- Stops a thin hood wall from twisting where a lid's gas spring pushes on it.
- Datum: the inner wall's far face from the spring (x = 0), and the underside of the hood's top sheet (z = 0, downward).
- Inner wall: 4 mm steel with a lug 56 mm wide, its lower edge at z = 72.5. The spring's ball is at z = 98.5, 19 mm from the datum face on the other side.
- Outer wall: 1.5 mm steel, inner face at x = 200.5.
- Top sheet: 1.5 mm steel, spanning both walls.
- Load: the spring's 400 N; allow 600 N when compressed. With the lid shut, 528 N of this push forward along the inner wall, 267 N down and 102 N toward the outer wall.
- Room: a door frame on the outer wall reaches up to z = 32.5. Hands work in the space below.
- All neighbours can be welded to. 600 a year.

The spring pushes 17 mm beside the inner wall's middle, and 63 mm below the middle of the rib's depth. Its downward and sideways parts bend the lug across the wall with 267 × 17 + 102 × 63 = 11 000 N mm, or 11 N m. The lug alone, 56 x 4 mm, would see 74 MPa and flex each time the lid moves. A rib on edge behind it takes that moment in its own plane.

The forward part twists the lug about the vertical with 528 × 17 = 9 000 N mm. The rib is thin that way and helps little, so the lug carries this itself: 3 × 9 000 / (56 × 4²) = 30 MPa in shear, which S235 bears easily.

It is a flat plate of 3 mm S235, laser-cut and welded to both walls and the top sheet. At the lug it is 70.5 mm deep: 11 000 / (3 × 70.5² / 6) = 4 MPa. The depth stops 2 mm short of the lug's edge, which leaves a ledge for the weld.

Further out the moment passes into the top sheet, so the rib tapers. At the outer wall it is 24.5 mm deep and clears the door frame by 8 mm. The taper also leaves room for hands. A 10 mm radius rounds the lower edge where the taper begins.

CAD program (OpenSCAD, mm):

```openscad
// Shoulder rib.
//
// Braces the gas spring's lug against the shoulder's top and wall.
//
// Here x runs from the machine's middle and z up from the floor; the brief's datum lies at x = 708, z = 928.5.

$fn = 96;

HALF = 910;
TOP = 930;
OPENING = 704;  // half the opening between the shoulders
T = 1.5;
CHEEK_T = 4;
BACKING_T = 3;
STRUT_Z = 830;
STRUT_LUG = 26;

inner = OPENING + CHEEK_T;
low = STRUT_Z + STRUT_LUG + 2;
bend_r = 10;  // where the lower edge starts to rise
bend_steps = 8;

module shoulder_rib() {
    rise = atan2(TOP - 26 - low, HALF - T - (inner + 20));
    bend_x = inner + 20 - bend_r * tan(rise / 2);
    bend = [
        for (i = [0 : bend_steps])
            let (a = rise * i / bend_steps)
            [bend_x + bend_r * sin(a), low + bend_r * (1 - cos(a))]
    ];

    rotate([90, 0, 0])
        linear_extrude(height = BACKING_T, center = true)
            polygon(concat(
                [[inner, TOP - T], [inner, low]],
                bend,
                [[HALF - T, TOP - 26], [HALF - T, TOP - T]]
            ));
}

shoulder_rib();
```
